Three small blades swing freely on a disc under a robotic mower, and we want a design for them. They are wear parts: 90,000 go into new mowers each year, and owners buy more.

Each blade hangs on a shoulder 6 mm in diameter and 1 mm high, 65 mm from the spindle. A screw head below and the disc above close the gap. The disc ends at a radius of 77 mm. Together the blades must cut a circle of 180 mm, and nothing may pass a radius of 93 mm.

The disc turns at 2,900 rpm. A blade must swing out by itself, fold back from a stone, and stay sharp in wet grass. It should offer a second edge once the first is dull.

The edge has to last in wet grass, so the blade is stainless 420, blanked and pierced in one stroke, then hardened and ground.

It measures 35 × 18 mm. The hole's centre lies 10.4 mm from one end, so the far corners reach a radius of 90 mm, 13 mm beyond the disc. Most of the mass lies outside the pivot, which swings the blade out.

At 0.6 mm thick it weighs 2.6 g and pulls with 0.0026 × 304² × 0.0725 = 17 N. Beside the hole that is less than 3 MPa on average, and a light blade does less harm if it hits something. It leaves 0.4 mm of play in the 1 mm gap, and the 6.4 mm hole leaves as much round the shoulder.

Both long edges are ground at 20° down to a land of 0.1 mm. Turned over, the blade offers its second edge.

The part in CadQuery (millimetres):

```python
"""Blade. The blade swings about its origin; both long edges are ground."""

import math
import cadquery as cq

BLADE_L = 35
BLADE_W = 18
BLADE_T = 0.6
BLADE_EYE = 10.4
PIVOT_D = 6


def tan(degrees):
    return math.tan(math.radians(degrees))


BEVEL, LAND, BLADE_HOLE = 20, 0.1, PIVOT_D + 0.4

run = (BLADE_T - LAND) / tan(BEVEL)
blade = (
    cq.Workplane("YZ")
    .workplane(offset=-BLADE_EYE)
    .polyline([
        (-BLADE_W / 2, 0),
        (BLADE_W / 2, 0),
        (BLADE_W / 2, LAND),
        (BLADE_W / 2 - run, BLADE_T),
        (run - BLADE_W / 2, BLADE_T),
        (-BLADE_W / 2, LAND),
    ])
    .close()
    .extrude(BLADE_L)
)
blade = blade.cut(cq.Workplane("XY").circle(BLADE_HOLE / 2).extrude(BLADE_T))

result = blade
```
